- Arm that carries a soft spout tube out from a hand pump and covers the valve.
- Datum: pump axis (x = 0) and tube height (z = 0), in mm.
- Housing: radius 28, with two upright T-rails, z = −16 to 11, 0.6° draft, sizes at the foot. Webs at y = ±9.9 to 12.2; heads at ±7.8 to 14.2, x = 30.4 to 32.8. Ledges at z = −14 carry the arm.
- Inside: valve barrel at x = 40.5, 19.5 across, top at z = 10; nut 25 across, x = 55 to 67.5.
- Tube: 6.5 outside, level, then bent down at radius 17 to x = 134.2, ending at z = −38. It must be held near the bend and lower down.
- Valve stem: 10.08 across, rising at x = 40.5. The lever above starts at z = 17.6. Its peg, radius 5.7 to 8, spans 180° to 230° (0° forward), hangs 3.6 down, swings 90° clockwise and pushes with 28 N at each end.
- Steam at 121 °C; 8,000 a year.

The valve and tube need a light cover that lifts off for cleaning, so the arm is a thin PP shell, open below. Most of its walls are 1.8 mm, and the open side lets it drop over the nut and barrel. The boss and the outer end are thicker, about 3 to 4 mm: they cool last, set the moulding time and may show sink marks.

At the root it is 34 mm wide, to take the rails and the 25 mm nut. It narrows to about 14 mm at the spout. Two hooks reach behind the rail heads with 0.1 mm play. They follow the rails' draft, so the arm slides down freely and comes snug only as it lands on the ledges.

A solid boss round the stem takes the lever's 28 N. Its recess covers 140°, which gives a 50° peg its 90° of swing. The boss ends 0.5 mm above the barrel.

At the outer end the tube lies in a channel. Two pairs of lips, 5.4 mm apart, snap behind the 6.5 mm tube, one near the bend and one at the bottom. A window opens over the bend.

CAD program (build123d, mm):

```python
"""Spout support. Its origin lies on the pump's axis, at the outlet's height."""

from math import radians, sqrt, tan
from build123d import *

CUT = Mode.SUBTRACT
DRAFT = 0.6  # degrees
SLOPE = tan(radians(DRAFT))
WALL = 1.8  # of the mouldings
PLAY = 0.4  # on the diameter, between mouldings
TIGHT = 0.08  # interference where a bead, shoulder or weld holds the piece
HOUSING_Z = 232.3
HOUSING_TOP = 280
OUTLET_Z = 254
HOUSING_D = 56
RAIL_Z = 238
LEDGE_TOP = 240
RAIL_WEB = (9.9, 12.2)
RAIL_X = (30.4, 32.8)
PLUG_X = 40.5
BARREL_TOP = 264
STEM_D = 10
LEVER_Z = 271.6
PEG_R = 8
PEG_ARC = (180, 230)
LEVER_SWING = 90
STEM_FIT_D = STEM_D + TIGHT
TUBE_D = 6.5
TUBE_BEND = 17
REACH = 134.2
ARM = [(20, 238, 20, 271, 17, 5), (30, 237.4, 30, 271, 17, 5), (40, 237.2, 40, 271, 17, 5.5),
       (50, 238.2, 50, 271.2, 16.8, 7), (60, 240.5, 60, 273, 16.1, 12), (70, 244.5, 70, 269.5, 15, 11),
       (80, 247.5, 80, 266.9, 12, 9.5), (90, 249.8, 90, 264.8, 9.3, 7.5), (100, 250.8, 101, 262.7, 7.5, 6),
       (109, 251, 112, 261, 6.5, 5.2), (116.5, 250.3, 123, 260, 6.5, 5.2), (122.5, 246.5, 132.5, 254.3, 6.4, 5.1),
       (126.5, 240.3, 138.6, 245.5, 6.6, 5.3), (128.3, 232.5, 140.6, 234.7, 6.8, 5.6), (129, 223.5, 141.4, 223.5, 7.1, 5.9)]
ARM_LEAN = 0.6  # of each flank, from edge to crown
WINDOW_X, WINDOW_Z, WINDOW_R, WINDOW_CORNER = 118, 237.5, 18, 2.5
HOOK_X, RAIL_PLAY = 28.2, 0.1
CRADLE_X, LIP_GAP, LIP_L = 120, 5.4, 3
UP = (Align.CENTER, Align.CENTER, Align.MIN)


def rod(d, start, end, plane=Plane.XY, d_end=None, mode=Mode.ADD):
    """A cylinder or cone along the plane's normal."""
    with Locations(plane.offset(start)):
        if d_end is None:
            return Cylinder(d / 2, end - start, align=UP, mode=mode)
        return Cone(d / 2, d_end / 2, end - start, align=UP, mode=mode)


def sector(r, start, end):
    with BuildSketch() as pie:
        with BuildLine():
            arc = CenterArc((0, 0), r, start, end - start)
            Polyline(arc @ 1, (0, 0), arc @ 0)
        make_face()
    return pie.sketch


def smoothed(rows):
    """The rows with one more between each two, on a cubic through their neighbours."""
    ends = [[2 * a - b for a, b in zip(rows[k], rows[n])] for k, n in ((0, 1), (-1, -2))]
    padded = [ends[0], *rows, ends[1]]
    middles = [[(9 * (b + c) - a - d) / 16 for a, b, c, d in zip(*padded[k:k + 4])] for k in range(len(rows) - 1)]
    return [row for pair in zip(rows, middles) for row in pair] + rows[-1:]


def arm_loft(wall=0):
    """The support's outside, or the room a wall further in, which is open below and at both ends."""
    wires, past, rows = [], 2 * bool(wall), smoothed(ARM)
    for k, (x0, z0, x1, z1, half, r) in enumerate(rows):
        up = Vector(x1 - x0, 0, z1 - z0)
        plane = Plane((x0, 0, z0 - OUTLET_Z), x_dir=(0, 1, 0), z_dir=Vector(0, 1, 0).cross(up))
        with BuildSketch(plane.offset(past / 4 * ((k == len(rows) - 1) - (k == 0)))) as rib:
            foot, crown, high = half - wall, half - wall - ARM_LEAN, up.length - wall
            Polygon((-foot, -past), (foot, -past), (crown, high), (-crown, high), align=None)
            fillet(rib.vertices().group_by(Axis.Y)[-1], r - wall)
        wires.append(rib.sketch.face().outer_wire())
    return Solid.make_loft(wires)


def arm_root():
    """The room for the housing."""
    low, high, d = HOUSING_Z - OUTLET_Z, HOUSING_TOP - OUTLET_Z, HOUSING_D + 2 * RAIL_PLAY
    with BuildPart() as root:
        rod(d + 2 * (RAIL_Z - HOUSING_Z) * SLOPE, low, high, d_end=d - 2 * (HOUSING_TOP - RAIL_Z) * SLOPE)
    return root.part


def arm_window():
    """The window over the tube's bend, and under it the tube's channel with two pairs of lips that snap behind the tube."""
    centre, mouth, width = (REACH - TUBE_BEND, -TUBE_BEND, 0), ARM[-1][1] - OUTLET_Z - 1, TUBE_D + 0.05
    with BuildPart(mode=Mode.PRIVATE) as lips:
        for x, length, z in ((CRADLE_X + 2 * LIP_L, 3 * LIP_L, 0), (REACH - sqrt(TUBE_D**2 - LIP_GAP**2) / 2, LIP_L, mouth + 1 + LIP_L)):
            with BuildSketch(Plane.XY.offset(z)):
                with Locations((x, LIP_GAP / 2)):
                    Rectangle(length, LIP_L, align=(Align.MAX, Align.MIN))
            extrude(amount=-4 * LIP_L, taper=-DRAFT)
        mirror(about=Plane.XZ)
        with Locations(Plane.XZ * Pos(centre)):
            Torus(TUBE_BEND, TUBE_D / 2, mode=CUT)
    with BuildPart() as window:
        with BuildSketch(Plane.XY.offset(mouth)):
            with Locations((REACH, 0)):
                Circle(width / 2)
                Rectangle(REACH - CRADLE_X + 0.1, width, align=(Align.MAX, Align.CENTER))
        extrude(amount=TUBE_D / 2 - mouth, taper=-DRAFT)
        add(lips.part, mode=CUT)
        with BuildSketch(Plane.XZ) as side:
            with Locations((WINDOW_X, WINDOW_Z - OUTLET_Z)):
                Trapezoid(2 * TUBE_BEND, 2 * TUBE_BEND, 95, 90, align=Align.MIN)
            with Locations(centre):
                Circle(WINDOW_R, mode=CUT)
            fillet(side.vertices().sort_by_distance(centre)[:2], WINDOW_CORNER)
        extrude(amount=TUBE_BEND, both=True)
    return window.part


top, boss, lean = LEVER_Z - OUTLET_Z, BARREL_TOP + 0.5 - OUTLET_Z, (LEVER_Z - RAIL_Z) * SLOPE
with BuildPart(mode=Mode.PRIVATE) as room:
    add(arm_loft(WALL))
    split(bisect_by=Plane((CRADLE_X, 0, 0), z_dir=(-1, 0, -2 * SLOPE)))
    # Hooks that follow the rails' draft and stand on their ledges, and a boss round the plug's stem, clear of the valve
    with BuildSketch(Plane.XY.offset(top)):
        with Locations((HOOK_X, RAIL_WEB[1] - lean + RAIL_PLAY)):
            Rectangle(RAIL_X[0] + lean - RAIL_PLAY - HOOK_X, 8, align=Align.MIN)
        mirror(about=Plane.XZ)
    extrude(amount=LEDGE_TOP - LEVER_Z, taper=DRAFT, mode=CUT)
    rod(2 * PEG_R + 2.6, boss, top, Plane((PLUG_X, 0, 0)), 2 * PEG_R + 2.8, CUT)
with BuildPart() as support:
    add(arm_loft())
    add(room.part, mode=CUT)
    add([arm_root(), arm_window()], mode=CUT)
    # Hole for the plug's stem, with the sector that stops the lever's peg
    with BuildSketch(Plane((PLUG_X, 0, top))):
        add(sector(PEG_R + PLAY, PEG_ARC[0] - LEVER_SWING, PEG_ARC[1]))
        Circle((STEM_FIT_D + PLAY) / 2)
    extrude(amount=boss - top, taper=-DRAFT, mode=CUT)

result = support.part
```
